This is the lower half of the middle section of a three-part telescopic boom. The section is 90 x 130 mm outside, splits at mid-depth and slides 800 mm. Distances run from its rear end. It rides on the outer section's front pads, centred at 1,196 mm when closed, and carries two rear pads of its own on four M4 screws, at 11 and 53 mm, 30 mm off the middle. At 1,258 mm it holds two pads for the 70 x 100 mm inner section, on M4 screws 42 mm apart and 26 mm off the middle. There a chain sheave 32 mm wide, with its chain 64 mm across, sits with its axis 18.5 mm below the floor. An M8 stop screw enters the left wall at 1,262 mm, 25 mm below mid-depth. Bending reaches 5.7 kN m. 60 a year, outdoors.

Two folded channels make a box of exactly the size that nests here, which stock tube seldom does. This half is 1,290 mm long and 65 mm deep, in 4 mm S355 with 8 mm inside bends. Its edges meet the upper half at mid-depth, where bending stress is near zero and the long seams carry only shear. The whole box has a modulus of about 58 cm3, and 5.7 kN m gives roughly 100 MPa.

Run out, the pads at the two ends of the overlap are still 1,196 - 32 - 800 = 364 mm apart. Between them the shear is 5.7 / 0.364 = 15.7 kN. It is greatest at mid-depth, but makes only about 18 MPa in the two seams, welded through the full 4 mm, so they are lightly loaded.

The front pad holes are countersunk from outside, so that no head stands proud. The rear pad holes take M4 threads in the wall itself.

The sheave dips through a slot 56 x 33 mm. That leaves 0.5 mm at each side of the sheave and just under 2 mm ahead of and behind the chain. A 9 mm hole lets the stop screw through. The blank is laser cut, folded, and drilled in a jig.

The part in CadQuery (millimetres):

```python
"""Middle bottom. The origin is the boom's pivot pin, with x forward and z up: the section's rear end lies at x = -122, its mid-depth at z = -101."""

import cadquery as cq

CLEAR = {3: 3.4, 4: 4.5, 5: 5.5, 6: 6.6, 8: 9, 10: 11, 12: 13.5}  # clearance holes, ISO 273
BOOM_MID, BOOM_T, BOOM_BEND = -101, 4, 8
OUTER = dict(rear=-138, front=1106, width=110, depth=160)
MIDDLE = dict(rear=-122, front=1168, width=90, depth=130)
PAD_BACK = 32
PAD_SPAN = 42
FRONT_PAD, REAR_PAD = (23, 15), (27, 21)  # width, and where the screws lie, from the guide's side wall
STOP_AT = (1140, -126)
SHEAVE_W = 32
FRONT_SHEAVE = (1136, -184.5, 56)


def bottom(section):
    return BOOM_MID - section["depth"] / 2


def trough(section, inset, radius):
    """The lower half of a boom section as a solid bar, with its two lower edges rounded."""
    return (
        cq.Workplane("XY", origin=(section["rear"], 0, bottom(section) + inset))
        .box(
            section["front"] - section["rear"],
            section["width"] - 2 * inset,
            section["depth"] / 2 - inset,
            centered=(False, True, False),
        )
        .edges("|X and <Z")
        .fillet(radius)
    )


def pad_screw_span(guide, pad):
    """The distance across the section between the screws of a guide's two pads."""
    return 2 * (guide["width"] / 2 - BOOM_T - pad[1])


half = trough(MIDDLE, 0, BOOM_BEND + BOOM_T).cut(trough(MIDDLE, BOOM_T, BOOM_BEND))

# front pad screws, ISO 10642
half = (
    half.faces("<Z")
    .workplane(origin=(MIDDLE["front"] - PAD_BACK, 0, bottom(MIDDLE)))
    .rarray(PAD_SPAN, pad_screw_span(MIDDLE, FRONT_PAD), 2, 2)
    .cskHole(CLEAR[4], 2 * 1.125 * 4, 90)
)

# rear pad screws
half = (
    half.faces("<Z")
    .workplane(origin=(MIDDLE["rear"] + PAD_BACK, 0, bottom(MIDDLE)))
    .rarray(PAD_SPAN, pad_screw_span(OUTER, REAR_PAD), 2, 2)
    .hole(4)
)

# stop, in the left side only
half = (
    half.faces(">Y")
    .workplane(origin=(STOP_AT[0], MIDDLE["width"] / 2, STOP_AT[1]))
    .hole(CLEAR[8], BOOM_T)
)

# sheave slot
slot = cq.Sketch().rect(2 * 28, SHEAVE_W + 1).vertices().fillet(2)
half = (
    half.faces("<Z")
    .workplane(origin=(FRONT_SHEAVE[0], 0, bottom(MIDDLE)))
    .placeSketch(slot)
    .cutBlind(-BOOM_T)
)

result = half
```
